Two 21 N thrusters of 0.6 kg fire outward from the corner of a spacecraft's deck, and need a housing; one a year. Datum is the middle of its foot, x outward. The deck's corner is at x = 127, its edges falling back at 45 degrees. The thrusters' axes lie along x at heights 79 and 173. Each has a 30 mm valve that reaches 53 mm inward of its mounting face, then 28 mm for its pipe's bend, and three M3 screws on a 20 mm radius. Pipes and leads leave toward -x. On top, 240 up, sit two small sensors with M5 screws at (±28, 22) and (±21, -24). The deck has M5 threads at (-8, -27) and (8, 27). Launch brings 10 g along z and 3 g across.

For one piece I mill a block of 6061-T6, 96 x 90 x 240 mm, from a single open side. The pocket opens toward -x, where pipes and leads leave, and is 90 deep: valve and pipe bend take 81 mm behind the seat's face, so they stay inside. Its corners have a radius of 10.5 for a long cutter. Walls that hold threads are 6 mm, namely the thrusters' face and the roof; the floor is 6 as well, and the two sides are 3. The thrusters' holes are 31 mm, and the second ring of screws is turned half round. The deck screws lie deep inside, so two 10 mm holes in the roof let screws and key down to them before the sensors cover them. At x = 48 the deck is still 79 wide to each side, so the whole foot is supported.

The model, in FreeCAD:

```python
"""Forward twin pod."""

import math
import FreeCAD as App
import Part
from FreeCAD import Vector

CLEAR = {2.5: 2.9, 3: 3.4, 4: 4.5, 5: 5.5, 6: 6.6}  # clearance holes, by thread
POD_WALL = 3
POD_SEAT = 6
POD_CORNER = 10.5
POD_ACCESS = 10
POD_STIFF_WALL = 8
PODS = {
    "Forward twin pod": ((96, 90, 240), [("x", 79), ("x", 173)], [(-8, -27), (8, 27)]),
}
THRUSTER_VALVE = 30
THRUSTER_BOLT_R = 20
POD_SENSORS = {"Medium-gain antenna": 22, "Sun sensor": -24}  # across the forward twin pod's roof, where the sky is open
SENSORS = {  # length, width, height
    "Sun sensor": (56, 40, 16),
    "Medium-gain antenna": (70, 44, 8),
}
SENSOR_EAR = 7


def polar(radius, angle):
    return radius * math.cos(math.radians(angle)), radius * math.sin(math.radians(angle))


def circle_of(radius, count, start=0):
    return [polar(radius, start + 360 * k / count) for k in range(count)]


def drill(piece, spots, d, plane, depth):
    """Holes from a plane down into the piece."""
    holes = [Part.makeCylinder(d / 2, depth, Vector(x, y, -depth)) for x, y in spots]
    return piece.cut([hole.transformed(plane.toMatrix()) for hole in holes])


def level(z):
    return App.Placement(Vector(0, 0, z), App.Rotation())


def side(angle, reach, z=0):
    """An upright plane that looks outward at an angle; its y is the height."""
    turn = App.Rotation(Vector(*polar(1, angle + 90), 0), Vector(0, 0, 1), Vector(*polar(1, angle), 0))
    return App.Placement(Vector(*polar(reach, angle), z), turn)


THRUSTER_BOLTS = circle_of(THRUSTER_BOLT_R, 3, 60)


def pod_seats(name):
    """A second seat is turned half round."""
    (length, _, _), faces, _ = PODS[name]
    return [
        side(0, length / 2, up) * App.Placement(Vector(), App.Rotation(Vector(0, 0, 1), 180 * k))
        for k, (_, up) in enumerate(faces)
    ]


def pod_room(name):
    """The pocket, open at -x."""
    length, width, height = PODS[name][0]
    room = Part.makeBox(
        length - POD_SEAT,
        width - 2 * POD_WALL,
        height - 2 * POD_SEAT,
        Vector(-length / 2, POD_WALL - width / 2, POD_SEAT),
    )
    corners = [e for e in room.Edges if e.BoundBox.XLength > length / 2]
    return room.makeFillet(POD_CORNER, corners)


def pod(name):
    (length, width, height), _, bolts = PODS[name]
    block = Part.makeBox(length, width, height, Vector(-length / 2, -width / 2, 0))
    block = block.cut(pod_room(name))
    block = drill(block, bolts, CLEAR[5], level(POD_SEAT), POD_SEAT)
    block = drill(block, bolts, POD_ACCESS, level(height), POD_STIFF_WALL + 1)
    for seat in pod_seats(name):
        block = drill(block, [(0, 0)], THRUSTER_VALVE + 1, seat, POD_SEAT + 1)
        block = drill(block, THRUSTER_BOLTS, 3, seat, POD_SEAT + 1)
    return block


def sensor_bolts(name):
    return [(s * (SENSORS[name][0] / 2 - SENSOR_EAR), 0) for s in (-1, 1)]


block = pod("Forward twin pod")
spots = [(x, y) for name, y in POD_SENSORS.items() for x, _ in sensor_bolts(name)]
block = drill(block, spots, 5, level(PODS["Forward twin pod"][0][2]), POD_SEAT + 1)

result = block
Part.show(result)
```
